To change a balancer's rope, the fitter locks the drum with a spring-loaded plunger under the housing. Distances are from the drum's axis, outward.

- Drum: rim at 81.5 mm, with notches about 11 mm wide and 5 mm deep.
- Housing: a 10 mm guide bore up to 92.5 mm, wider beyond.
- A screw with a 6 mm hole closes the housing. Its inner floor, at 101.5 mm, backs a coil spring of 6.4 mm inside and 7.6 mm outside diameter. The spring needs at least 5.5 mm of length.
- Handle: a 3 mm spring pin across the plunger. Its centre is at 111 mm when released and at 105 mm when locked. To change over, it is pulled out to 114.5 mm.
- Released, the plunger must clear the rim by at least 1 mm.
- The spring can turn the locked drum with up to 7.5 N m.
- 20,000 a year.

The handle's two positions give 6 mm of stroke. With the tip at 83 mm when released, it clears the rim by 1.5 mm; locked, it stands at 77 mm, 4.5 mm into the notch and off its floor.

Two diameters do the work. The head, 9.9 mm across and 9 mm long, slides in the guide and fills the notch with little play. The 5.9 mm stem carries the spring and passes through the screw. Pulled right out, the shoulder still leaves the spring 6 mm.

The drum pushes sideways with only 7,500 / 79 = 95 N, so soft cold-heading steel C10C is strong enough without hardening. A stepped pin is a natural headed part; it is then cross drilled and zinc plated.

The 3 mm hole sits 28 mm from the tip and leaves 1.45 mm of stem on either side. The plunger is 31.5 mm long, with rounded ends to find bore and notch.

The part in FreeCAD (millimetres):

```python
"""Lock plunger. The origin is the middle of its tip, 83 mm from the drum's axis when released; z points outward."""

import FreeCAD as App
import Part
from FreeCAD import Vector

PIN_STEM_D, PIN_HEAD_D, PIN_PLAY = 6, 10, 0.1
LOCK_TIP_R = 83
LOCK_HEAD_L = 9
LOCK_L = 31.5
HANDLE_D = 3
HANDLE_R = 111


def circles_at(shape, *heights):
    """The edges of a turned shape that lie level at the given heights."""
    return [
        e for e in shape.Edges
        if e.BoundBox.ZLength < 0.01 and any(abs(e.CenterOfMass.z - z) < 0.01 for z in heights)
    ]


STEM_R, HEAD_R = ((d - PIN_PLAY) / 2 for d in (PIN_STEM_D, PIN_HEAD_D))

head = Part.makeCylinder(HEAD_R, LOCK_HEAD_L)
stem = Part.makeCylinder(STEM_R, LOCK_L - LOCK_HEAD_L, Vector(0, 0, LOCK_HEAD_L))
plunger = head.fuse(stem).removeSplitter()
plunger = plunger.makeFillet(0.5, circles_at(plunger, 0, LOCK_L))
plunger = plunger.makeFillet(0.2, circles_at(plunger, LOCK_HEAD_L))

# The handle's hole goes right through the stem
handle_hole = Part.makeCylinder(
    HANDLE_D / 2, 2 * HEAD_R, Vector(0, -HEAD_R, HANDLE_R - LOCK_TIP_R), Vector(0, 1, 0)
)

result = plunger.cut(handle_hole)
Part.show(result)
```
